- Closes a servo's gearbox, guides its output shaft and bolts the servo to the car. Splashes and grit outside, grease inside.
- Datum: middle of the servo's base; x toward the output, z up; mm.
- Case below: 40.8×20.2, R1.8, face at z 16.7, with a lip 39.1×18.5, 1 high, and a 0.5 cord ring round it. M2 screws at (±18,±7.7) reach z 23.3.
- Posts: faces at z 19.5, 41.5 apart; four 4.5 holes on 49×10, open to the ends.
- Output (11.7,0): bearing Ø10, z 25.05–27.55; shaft Ø6; O-ring 5.8×1 above the bearing. Arm turns at z 30.1.
- Pins, with top z and gear top z: Ø1.5 (-6.29,-4.13) 27.9, 26.85; Ø1.2 (-4.48,3.15) 27.9, 26.85; Ø1.5 (1.59,2.63) 27.9, 25.15; Ø2 (2.85,-3.94) 27.5, 23.45.
- Motor pinion: Ø3.5 at (-10.8,0), its shaft reaching z 25.4. First two gears: Ø6 and Ø10.2 on top.
- Load: 180 N on the bearing; 59 N link pull at z 37.1.
- 20,000 a year.

The bearing and the posts both load this cover, so seat and tabs are one piece of milled 6061-T6. Bearing seat and pin holes are cut in one set-up, because they must agree with each other.

The link's 59 N acts 17.6 above the tabs' undersides. Pulling across the case, it puts 59 × 17.6 / 10 / 2 = 52 N on each hole. The 2.6 tabs see about 19 MPa at the root.

The ceiling is at 25.25, with a deeper pocket to 26.95 where gears and pins reach higher. A small boss comes down to 23.5 to hold the lowest gear on its pin. A raised pad gives the pin holes depth, and two round steps cover the shaft seal. That seal sits in a 7.6 bore, which squeezes it by 20%.

The pin holes have 0.04 of room, which is tight. The seal rebate leaves a wall of 0.27, the thinnest place.

CAD program (CadQuery, mm):

```python
"""Top cover."""

import math
import cadquery as cq

CASE_L, CASE_W, CASE_R = 40.8, 20.2, 1.8
DECK_Z = 16.7  # middle case to top cover
ROOF_Z = 28.0
RIM_CHAMFER, EDGE_BREAK = 0.3, 0.1
LEAD_IN = 0.3
OUTPUT = (11.7, 0)
MOTOR = (-10.8, 0)
WALL = 0.8
LIP_PLAY, LIP_R = 0.05, 1.2
LIP_L, LIP_W = CASE_L - 2 * (WALL + LIP_PLAY), CASE_W - 2 * (WALL + LIP_PLAY)
LIP_TOP_Z = DECK_Z + 1.0
REBATE_W, REBATE_H = 0.58, 0.4  # squeezes the cord by 20%
SCREW_PITCH = (36, 15.4)
SCREW_D = 2
SCREW_THREAD_Z = 24.0  # end of the threads in the top cover
POST_SIZE, POST_R = 4.2, 1.7  # corner posts, measured from the outer faces
TAB_SPAN, TAB_Z, TAB_T, TAB_R, TAB_ROOT_R = 54.2, 19.5, 2.6, 1.8, 0.3
MOUNT_PITCH, MOUNT_D, MOUNT_SLOT_W, MOUNT_JAW_R = (49, 10), 4.5, 3.5, 0.5
PAD_W, PAD_R, PAD_NOSE_X = 16.2, 1.5, 19.5
PAD_LOW_X, PAD_LOW_Z = -18.9, 28.3
PAD_X, PAD_Z = -15.1, 28.7
BOSSES = ((13.2, 29.2), (9.0, 29.6))  # diameter, top
SHAFT_HOLE_D = 6.4
CEILING_Z, DOME_Z = 25.25, 26.95  # over gear 3, and over gears 1 and 2
CUTTER_R = 1.6  # inside corners
PIN_BOSS_D, PIN_BOSS_Z = 3.3, 23.5  # holds gear 4 down
PIN_3_ROOM_D = 3.2
SHAFT_SEAL_SEAT_D, SHAFT_SEAL_SEAT_H = 7.6, 1.3
GEAR_ROOM = 0.2  # round the tips of the wheels
STAGES = (
    (0.3, 20, (9, 0.4), (31, 0)),
    (0.3, 20, (18, 0), (32, 0)),
    (0.3, 25, (10, 0.2), (30, 0.1)),  # the steep flank and the shift give the two bronze wheels thick roots
    (0.3, 25, (12, 0.1), (32, 0.2)),
    (0.5, 20, (9, 0.4), (29, 0)),
)
GEAR_BEARINGS = {1: -42.5, 2: 76, 4: 204}  # degrees: gear 1 from the motor, gear 2 from gear 1, gear 4 from the output
PIN_D = {1: 1.5, 2: 1.2, 3: 1.5, 4: 2.0}
PIN_MOUTH_Z = {1: DOME_Z, 2: DOME_Z, 3: DOME_Z, 4: PIN_BOSS_Z}  # of their holes in the top cover
PIN_PLAY, PIN_HOLE_Z = 0.04, 28.2  # the pins slip into the top cover, whose holes take the longest that ISO 8734 allows
BEARING_D = 10
BEARING_W = 2.5
SEAT_D = BEARING_D - 0.01
UPPER_BEARING_Z = 25.05
SPLINE_TOP_Z = 33.7


def toward(point, distance, angle):
    return point[0] + distance * math.cos(math.radians(angle)), point[1] + distance * math.sin(math.radians(angle))


def heading(a, b):
    return math.degrees(math.atan2(b[1] - a[1], b[0] - a[0]))


def involute(angle):
    return math.tan(angle) - angle


def pinion_teeth(n):
    """Module, pressure angle, teeth and shift of the pinion on shaft n; the motor's shaft is 0."""
    module, angle, pinion, _ = STAGES[n]
    return module, angle, *pinion


def wheel_teeth(n):
    module, angle, _, wheel = STAGES[n - 1]
    return module, angle, *wheel


def tip_d(module, angle, teeth, shift):
    return module * (teeth + 2 + 2 * shift)


def wheel_d(n):
    return tip_d(*wheel_teeth(n))


def pinion_d(n):
    return tip_d(*pinion_teeth(n))


def centre_distance(module, angle, pinion, wheel):
    """Of a shifted pair, by its working pressure angle."""
    teeth, shift, alpha = pinion[0] + wheel[0], pinion[1] + wheel[1], math.radians(angle)
    wanted, working = involute(alpha) + 2 * shift * math.tan(alpha) / teeth, alpha
    for _ in range(5):
        working -= (involute(working) - wanted) / math.tan(working) ** 2
    return module * teeth / 2 * math.cos(alpha) / math.cos(working)


def gear_axes():
    """The six shafts, from the motor to the output. Gear 3 closes the chain between gears 2 and 4."""
    centres = [centre_distance(*stage) for stage in STAGES]
    first = toward(MOTOR, centres[0], GEAR_BEARINGS[1])
    second = toward(first, centres[1], GEAR_BEARINGS[2])
    fourth = toward(OUTPUT, centres[4], GEAR_BEARINGS[4])
    span = math.dist(second, fourth)
    opening = math.degrees(math.acos((centres[2] ** 2 + span**2 - centres[3] ** 2) / (2 * centres[2] * span)))
    return [MOTOR, first, second, toward(second, centres[2], heading(second, fourth) + opening), fourth, OUTPUT]


AXES = gear_axes()
GEARS = (1, 2, 3, 4)
BEARING_SEAT_Z = UPPER_BEARING_Z + BEARING_W


def level(z):
    return cq.Workplane("XY", origin=(0, 0, z))


def rounded_block(length, width, radius, bottom, top):
    return level(bottom).rect(length, width).extrude(top - bottom).edges("|Z").fillet(radius)


def cylinder(point, d, bottom, top):
    return level(bottom).pushPoints([point]).circle(d / 2).extrude(top - bottom)


def case_block(bottom, top):
    return rounded_block(CASE_L, CASE_W, CASE_R, bottom, top)


def lip_room(grown, top):
    return rounded_block(LIP_L + 2 * grown, LIP_W + 2 * grown, LIP_R + grown, DECK_Z, top)


def gear_room():
    """The inside of the cover, between its corner posts."""
    height = CEILING_Z - DECK_Z
    lengthwise = level(DECK_Z).rect(LIP_L + 2 * LIP_PLAY, CASE_W - 2 * POST_SIZE).extrude(height)
    crosswise = level(DECK_Z).rect(CASE_L - 2 * POST_SIZE, LIP_W + 2 * LIP_PLAY).extrude(height)
    return (
        lengthwise.union(crosswise)
        .edges("|Z exc (<X or >X or <Y or >Y)")
        .fillet(POST_R)
        .edges("|Z and (<X or >X or <Y or >Y)")
        .fillet(CUTTER_R)
    )


def tabs():
    def at_jaw(edge):
        centre = edge.Center()
        return abs(centre.x) > MOUNT_PITCH[0] / 2 + 1 and abs(centre.y) < (MOUNT_PITCH[1] + MOUNT_SLOT_W) / 2 + 0.1

    holes = level(TAB_Z).rarray(*MOUNT_PITCH, 2, 2).circle(MOUNT_D / 2).extrude(TAB_T)
    slots = (
        level(TAB_Z)
        .rarray(TAB_SPAN, MOUNT_PITCH[1], 2, 2)
        .rect(TAB_SPAN - MOUNT_PITCH[0], MOUNT_SLOT_W)
        .extrude(TAB_T)
    )
    return (
        rounded_block(TAB_SPAN, CASE_W, TAB_R, TAB_Z, TAB_Z + TAB_T)
        .cut(holes)
        .cut(slots)
        .edges("|Z")
        .filter(at_jaw)
        .fillet(MOUNT_JAW_R)
        .faces(">Z")
        .edges()
        .chamfer(EDGE_BREAK)
    )


def pad(start_x, bottom, top):
    centre_x = PAD_NOSE_X - PAD_W / 2
    return (
        level(bottom)
        .moveTo(start_x, -PAD_W / 2)
        .lineTo(centre_x, -PAD_W / 2)
        .threePointArc((PAD_NOSE_X, 0), (centre_x, PAD_W / 2))
        .lineTo(start_x, PAD_W / 2)
        .close()
        .extrude(top - bottom)
    )


def dome():
    """The pocket in the top cover for wheel 2, pinion 1, the motor pinion and pin 3."""
    rooms = ((0, pinion_d(0) + 2 * GEAR_ROOM), (1, pinion_d(1) + 2 * GEAR_ROOM), (2, wheel_d(2) + 2 * GEAR_ROOM), (3, PIN_3_ROOM_D))
    pocket = level(DECK_Z).polyline(AXES[:3]).close().extrude(DOME_Z - DECK_Z)
    for n, d in rooms:
        pocket = pocket.union(cylinder(AXES[n], d, DECK_Z, DOME_Z))
    return pocket


def bore(point, d, mouth, top):
    """A hole that runs upward from its chamfered mouth."""
    r, depth = d / 2, top - mouth
    return (
        cq.Workplane("XZ", origin=(*point, mouth))
        .polyline([(0, 0), (r + LEAD_IN, 0), (r, LEAD_IN), (r, depth), (0, depth)])
        .close()
        .revolve(360, (0, 0), (0, 1))
    )


def tab_roots():
    """The blend from the top cover's end walls into its tabs."""
    z = TAB_Z + TAB_T
    foot = level(z - TAB_ROOT_R).rect(TAB_SPAN, 2 * CASE_W).extrude(TAB_ROOT_R)
    around_case = cq.selectors.BoxSelector(
        (-CASE_L / 2 - 0.1, -CASE_W / 2 - 0.1, z - 0.01),
        (CASE_L / 2 + 0.1, CASE_W / 2 + 0.1, z + 0.01),
    )
    return (
        foot.union(case_block(z, z + 2 * TAB_ROOT_R))
        .edges(around_case)
        .fillet(TAB_ROOT_R)
        .intersect(level(0).rect(CASE_L + 4 * TAB_ROOT_R, CASE_W - 2 * TAB_ROOT_R).extrude(ROOF_Z))
    )


cover = (
    tabs()
    .union(case_block(DECK_Z, ROOF_Z).faces(">Z").edges().chamfer(RIM_CHAMFER))
    .union(tab_roots())
)

# the pad, lower at the motor end
cover = cover.union(pad(PAD_LOW_X, ROOF_Z, PAD_LOW_Z).edges("|Z and <X").fillet(PAD_R))
cover = cover.union(pad(PAD_X, PAD_LOW_Z, PAD_Z).faces(">Z").edges().chamfer(EDGE_BREAK))
for d, top in BOSSES:
    cover = cover.union(cylinder(OUTPUT, d, PAD_Z, top).faces(">Z").edges().chamfer(EDGE_BREAK))

# seal rebate, lip recess, gear room and the dome over the high gears
cover = (
    cover.cut(lip_room(REBATE_W, DECK_Z + REBATE_H))
    .cut(lip_room(LIP_PLAY, LIP_TOP_Z))
    .cut(gear_room())
    .cut(dome())
    .union(cylinder(AXES[4], PIN_BOSS_D, PIN_BOSS_Z, CEILING_Z))
)

# bearing seat, shaft seal seat and shaft hole
cover = (
    cover.cut(bore(OUTPUT, SEAT_D, CEILING_Z, BEARING_SEAT_Z))
    .cut(bore(OUTPUT, SHAFT_SEAL_SEAT_D, BEARING_SEAT_Z, BEARING_SEAT_Z + SHAFT_SEAL_SEAT_H))
    .cut(cylinder(OUTPUT, SHAFT_HOLE_D, CEILING_Z, SPLINE_TOP_Z))
)
for n in GEARS:
    cover = cover.cut(bore(AXES[n], PIN_D[n] + PIN_PLAY, PIN_MOUTH_Z[n], PIN_HOLE_Z))
cover = cover.cut(level(DECK_Z).rarray(*SCREW_PITCH, 2, 2).circle(SCREW_D / 2).extrude(SCREW_THREAD_Z - DECK_Z))

result = cover
```
